A drone's nose casting is open below, and this part closes it, stiffens it and carries the pumps. In plan, from the rotor centre (x left, y aft), the casting's rim has corners at (±118, -228), (±162, -180), (±188, -120) and (±170, -112), and M3 threads at (±24, -223.5), (±104, -223.5), (±110, -116) and (±158, -116). An arm bolted to the front wall brings up to 61 N m of lift moment, which pulls the wall's foot outward between the two middle screws; the casting's deck is 103 mm above. Four rubber mounts with M4 threads at (±100, -132) and (±100, -158) hang about 1.2 kg of pumps below. Rain and wash water get in and must leave. Hands reach under the edge. Yearly need: 10,000.

I treat this as a tension tie, not a lid. If deck and plate alone carry the moment, the plate takes 61 / 0.103 = 590 N, or 295 N at each middle screw. On a 3 mm screw in 1.5 mm sheet that is 66 MPa of bearing pressure, comfortable for 5052-H32.

The plate stays flat and follows the casting's rim, with 9 mm corners, so one stamping stroke makes outline and holes. Holes are 3.4 mm for the eight M3 screws and 4.5 mm for the pump mounts. Four 4 mm holes, two forward and two aft, drain the casting.

The lower edge has a 0.2 mm break, because hands meet it. The die's roll gives that break if the outer face lies toward the die, and the burr then ends up against the casting. Paint protects it from the spray.

CAD program (CadQuery, mm):

```python
"""Belly plate."""

import math
import cadquery as cq

CLEAR = {3: 3.4, 4: 4.5}
SIDE_X, SIDE_Y, END_Y = 835, 434, 688
HIGH_Z, MID_Z = 575, 537
FRONT_ARM, SHORT_ARM, DIHEDRAL = 678, 418, 3
FRONT_SWEEP = 23.5
# motor, heading, length
FRONT = ((0, -END_Y, MID_Z), -90, SHORT_ARM)
FRONT_LEFT = ((SIDE_X, -SIDE_Y, HIGH_Z), -FRONT_SWEEP, FRONT_ARM)
FLANGE_X = -45
NOSE_Z = 474
NOSE_BACK = -112
DRAIN_D = 4
BELLY_FRONT_Y, PAD_SCREW_X = -223.5, 24  # the belly plate ties the foot of the front arm's pad to the other walls
BELLY_SCREWS = [(110, -116), (158, -116), (104, BELLY_FRONT_Y), (PAD_SCREW_X, BELLY_FRONT_Y)]
BELLY_T = 1.5
BELLY_CORNER_R = 9
PLATE_EDGE_BREAK = 0.2
DAMPERS = [(x, y) for x in (-100, 100) for y in (-132, -158)]
DRAINS = [(140, -140), (120, -212)]


def both_sides(points):
    return [*points, *((-x, y) for x, y in reversed(points))]


def root_place(arm):
    motor, heading, length = arm
    return (
        cq.Location(motor, (0, 0, 1), heading)
        * cq.Location((0, 0, 0), (0, 1, 0), -DIHEDRAL)
        * cq.Location((-length, 0, 0))
    )


def spot(place, x=0, y=0, z=0):
    return cq.Vector(*(place * cq.Location((x, y, z))).toTuple()[0])


def pad_corner(arm, across_by, z):
    """Plan point of the face that a hinge base is bolted to, at height z, across_by to the arm's left."""
    place = root_place(arm)
    centre, up = spot(place, FLANGE_X, across_by), spot(place, z=1) - spot(place)
    point = centre + up * ((z - centre.z) / up.z)
    return (point.x, point.y)


NOSE_FRONT = pad_corner(FRONT, 0, NOSE_Z)[1]
NOSE_PLAN = both_sides([
    (118, NOSE_FRONT),
    pad_corner(FRONT_LEFT, -36, NOSE_Z),
    pad_corner(FRONT_LEFT, 30, NOSE_Z),
    (170, NOSE_BACK),
])

plate = (
    cq.Workplane("XY")
    .polyline(NOSE_PLAN)
    .close()
    .extrude(BELLY_T)
    .edges("|Z")
    .fillet(BELLY_CORNER_R)
)

# The die's roll breaks the lower edge, which hands meet; the burr side lies against the frame.
plate = plate.faces("<Z").edges().chamfer(PLATE_EDGE_BREAK)

for points, d in (
    (both_sides(BELLY_SCREWS), CLEAR[3]),
    (DAMPERS, CLEAR[4]),
    (both_sides(DRAINS), DRAIN_D),
):
    plate = plate.faces(">Z").workplane(origin=(0, 0, 0)).pushPoints(points).hole(d)

result = plate
```
